Distances run outward along the pivot axis from the shade's centre line.

- Purpose: bearing between a lamp shade's thin side wall and a fixed pivot boss, turned by hand.
- Shade wall: steel, 0.6 mm; its outer face is at 58.3 mm on the axis, round, and leans 7.5 degrees inward toward the crown. Its hole is 12 mm round with three flats: two 10.8 mm apart at the sides, one 5.4 mm from centre toward the mouth. Paint takes 0.08 mm a side.
- Boss: a painted 14 mm flange at 61 mm, with an 8 mm spigot reaching in to 57.5 mm. The shade slides up between two such bosses, which mustn't be spread apart. Until the screws draw them in, both stand about 0.4 mm farther out, which leaves room for the paint.
- Screw: afterwards an 8 mm collar fills the axis from 57.5 mm inward.
- Inside the shade, a mating piece presses on this one: pocket 11.52 mm round, flats 10.32 mm, floor at 55 mm.
- Load: 135 N along the axis, 14 N across it.
- 40,000 a year.

The job is to turn a sloping, curved wall into a flat face square to the axis. A PA6 moulding does it: a 15 mm disc, flat on the boss side and shaped to the shade on the other. About 65 mm² of it rubs on the flange, so 135 N gives some 2 MPa.

A neck, 11.6 mm round with three flats 5.2 mm from its centre, passes through the wall. The flats stop it turning in the shade and let it in only one way, which matters because the slot must face the crown. That slot, 8.4 mm wide and 4 mm deep, lets the spigot slide into place. Deeper in, the 8.4 mm bore stays closed for 1.6 mm, and there the screw's collar locks the shade in.

The neck is 0.08 mm larger than the mating pocket, for a press fit. It ends 0.4 mm short of the pocket's floor, so the two pieces clamp the wall and not each other. A 0.25 mm chamfer starts the press. The two-plate mould opens along the axis.

The part in FreeCAD (millimetres):

```python
"""Outer saddle. Drawn in the shade's coordinates, on the +x side."""

import math
import FreeCAD as App
import Part
from FreeCAD import Vector

MOUTH_D = 150
SHADE_H = 176
TAPER = 7.5  # degrees a side
DOME_R = 44
CROWN_Z = 49  # crown above the pivot axis
RIM_Z = CROWN_Z - SHADE_H
LEG_X = 63.5  # inner face of each leg
BOSS_FLANGE = 2.5
BOSS_L = 6  # from the leg that carries the boss to the spigot's end
SADDLE_D = 15
SADDLE_BORE = 8.4
SLOT_FLOOR_X = 57
NECK_D, NECK_FLATS = 11.6, 10.4  # three flats key the saddles to the shade, one way only
NECK_CORNER_R = 1.5
NECK_SHORT, NECK_CHAMFER = 0.4, 0.25  # the neck ends clear of the inner saddle's floor
SADDLE_FLOOR = 1
DRAFT = 1
SHOULDER_L = 6
WASHER_T = 1
SPRING_FITTED = 0.75  # height of each of two disc springs inside the shade; 0.63 once boss and shade are painted, which gives the 135 N
OUTER_FACE_X = LEG_X - BOSS_FLANGE
SEAT_X = LEG_X - BOSS_L
SPRINGS_X = SEAT_X - SHOULDER_L + SPRING_FITTED
WASHER_X = SPRINGS_X + SPRING_FITTED
INNER_FACE_X = WASHER_X + WASHER_T
NECK_END_X = INNER_FACE_X + SADDLE_FLOOR + NECK_SHORT


def tan(degrees):
    return math.tan(math.radians(degrees))


def bell():
    """The solid within the shade's outer face."""
    mouth = MOUTH_D / 2
    cone = Part.makeCone(mouth, mouth - SHADE_H * tan(TAPER), SHADE_H, Vector(0, 0, RIM_Z))
    crown_edge = max(cone.Edges, key=lambda e: e.CenterOfMass.z)
    dome = cone.makeFillet(DOME_R, [crown_edge])
    # half a turn puts the seam on the -x side, clear of the saddle
    return dome.rotated(Vector(0, 0, 0), Vector(0, 0, 1), 180)


def saddle_neck():
    """The outer saddle's neck; its round side, +z, points to the crown."""
    length = OUTER_FACE_X - NECK_END_X
    flats = Part.makeBox(length, NECK_FLATS, NECK_D, Vector(NECK_END_X, -NECK_FLATS / 2, -NECK_FLATS / 2))
    # drawn toward -x, the cylinder has its seam at -z, where a flat removes it
    neck = Part.makeCylinder(NECK_D / 2, length, Vector(OUTER_FACE_X, 0, 0), Vector(-1, 0, 0)).common(flats)
    corners = [e for e in neck.Edges if e.BoundBox.XLength > length / 2]
    neck = neck.makeFillet(NECK_CORNER_R, corners)
    end = min(neck.Faces, key=lambda f: f.CenterOfMass.x)
    return neck.makeChamfer(NECK_CHAMFER, end.Edges)


def saddle_slot():
    """Open toward the crown: the boss's spigot slides down it into the bore."""
    return Part.makeBox(
        OUTER_FACE_X - SLOT_FLOOR_X, SADDLE_BORE, SADDLE_D, Vector(SLOT_FLOOR_X, -SADDLE_BORE / 2, 0)
    )


shade, neck, slot = bell(), saddle_neck(), saddle_slot()
bore = Part.makeCylinder(SADDLE_BORE / 2, SADDLE_D, Vector(OUTER_FACE_X - SADDLE_D, 0, 0), Vector(1, 0, 0))
saddle_l = OUTER_FACE_X - NECK_END_X
saddle = Part.makeCone(
    SADDLE_D / 2 - saddle_l * tan(DRAFT), SADDLE_D / 2, saddle_l, Vector(NECK_END_X, 0, 0), Vector(1, 0, 0)
)
saddle = saddle.cut(shade).fuse(neck).removeSplitter().cut(bore).cut(slot)

result = saddle
Part.show(result)
```
